Two belts drive a mower's rotor on the outside of its head. A rolled steel rim already surrounds them; its open side needs a cover, fixed for good.

From the upper shaft's axis, with x toward the lower shaft (mm):
- The rim's outside has radius 60 about the datum and 83 about x 316, joined by straight tangents.
- Pulleys 108 and 140 across turn 2 behind the cover.
- Each shaft ends in a 42 washer that stands through the cover's plane and turns. The head of its bolt turns with it, 7 beyond the cover's outer face.
- The lower shaft can be set over 14, along a line at 23 degrees to x, with its middle at (313, -1).
- Belts should be visible without taking the guard off, and warm air must escape.

It gets knocked and rained on. Annual quantity: 300.

A flat cover with odd-shaped openings is laser work: one blank of 1.9 mm S235, with the rim's own outline so that its edge can be welded all round.

The end washers have to pass through it. The upper opening is a 48 mm circle, 3 mm clear of the washer. The lower one is a slot 46 mm wide and 60 mm long, turned to the shaft's line of adjustment, so it clears the washer by 2 mm at both ends of the setting.

Eight narrow chevron slots between the shafts let air out and show the belts, though only at a slant, as the belts run over 25 mm beyond the slots' ends. There is also a 10 mm hole at x 122.

The openings must keep fingers out. The last chevron slot reaches over the lower pulley's rim, 4 mm behind the cover's outer face. Three slots 9.3 mm wide would let a finger touch it, so there are eight of 3.7 mm, which also open slightly more area (1600 mm² against 1500). Behind a slot of up to 4 mm, ISO 13857 asks for a distance of 2 mm. Behind the 10 mm hole it asks for 20 mm, and the belts run over 40 mm away from that.

Left open, the shaft openings would be worse: the washers and bolt heads would turn in the open, 7 mm proud of the cover, and the lower slot would leave a gap of up to 16 mm beside its washer, with the pulley right behind. So each has a closed cap, welded on all round on the outside: a strip of the same sheet, bent to the opening's outline, under a flat lid. It is as wide inside as the opening and 12 mm deep, which leaves 5 mm over the bolt head.

The caps stand 14 mm out, so they will catch knocks first. At 1.9 mm the sheet will dent under a hard knock, and the pulleys are only 2 mm behind it.

CAD program (build123d, mm):

```python
"""Guard face."""

import math
from build123d import *

T2 = 1.9
END_WASHER_D = 42
ROTOR = (285, -123)
ROTOR_SLIDE = (-4, 10)
GUARD_END = (291, -123)
GUARD_R = (60, 83)
CHEVRONS, CHEVRON_X, CHEVRON_STEP, CHEVRON_W = 8, 171, 10, 4  # too narrow for a finger
CAP_DEPTH = 12  # inside, over bolt heads that stand 7 out


def polar(r, angle, centre=(0, 0)):
    return centre[0] + r * math.cos(math.radians(angle)), centre[1] + r * math.sin(math.radians(angle))


def heading(p, q):
    return math.degrees(math.atan2(q[1] - p[1], q[0] - p[0]))


def outline(*corners):
    """A face through corners (x, y) or (x, y, radius)."""
    with BuildSketch() as sketch:
        Polygon(*[c[:2] for c in corners], align=None)
        for x, y, radius in [c for c in corners if len(c) == 3]:
            fillet(sketch.vertices().sort_by_distance((x, y, 0))[0], radius)
    return sketch.sketch


def runs(circles):
    """The straight runs of a band that goes anticlockwise round circles (x, y, r); one with r < 0 bears on its back."""
    found = []
    for (*a, ra), (*b, rb) in zip(circles, circles[1:] + circles[:1]):
        out = heading(a, b) - math.degrees(math.acos((ra - rb) / math.dist(a, b)))
        found.append((polar(ra, out, a), polar(rb, out, b)))
    return found


def loop(circles, grown=0):
    straights = runs([(x, y, r + grown) for x, y, r in circles])
    with BuildLine() as line:
        for (p, q), (following, _) in zip(straights, straights[1:] + straights[:1]):
            Line(p, q)
            TangentArc(q, following, tangent=Vector(q) - Vector(p))
    return line.wire()


def band_face(circles, grown=0):
    return Face(loop(circles, grown))


ROTOR_TRAVEL, SLOT_MIDDLE = ROTOR_SLIDE[1] - ROTOR_SLIDE[0], (ROTOR[0] + sum(ROTOR_SLIDE) / 2, ROTOR[1])
GUARD_REACH, GUARD_ANGLE = math.hypot(*GUARD_END), heading((0, 0), GUARD_END)
GUARD = [(0, 0, GUARD_R[0]), (GUARD_REACH, 0, GUARD_R[1])]

with BuildPart() as face:
    with BuildSketch():
        add(band_face(GUARD))
        with Locations((122, 0)):
            Circle(5, mode=Mode.SUBTRACT)
        with Locations(*[(CHEVRON_X + k * CHEVRON_STEP, 0) for k in range(CHEVRONS)]):
            add(outline((0, 0), (10, -25), (10 + CHEVRON_W, -25), (CHEVRON_W, 0), (10 + CHEVRON_W, 25), (10, 25)), mode=Mode.SUBTRACT)
    extrude(amount=T2)
    # The welded caps over both shaft ends: first their outsides, then their insides together with the openings
    for wall, height, mode in ((T2, T2 + CAP_DEPTH + T2, Mode.ADD), (0, T2 + CAP_DEPTH, Mode.SUBTRACT)):
        with BuildSketch():
            Circle(END_WASHER_D / 2 + 3 + wall)
            with Locations(Rot(0, 0, -GUARD_ANGLE) * Pos(*SLOT_MIDDLE)):  # long enough for the rotor's slide
                SlotCenterToCenter(ROTOR_TRAVEL, END_WASHER_D + 4 + 2 * wall)
        extrude(amount=height, mode=mode)

result = face.part
```
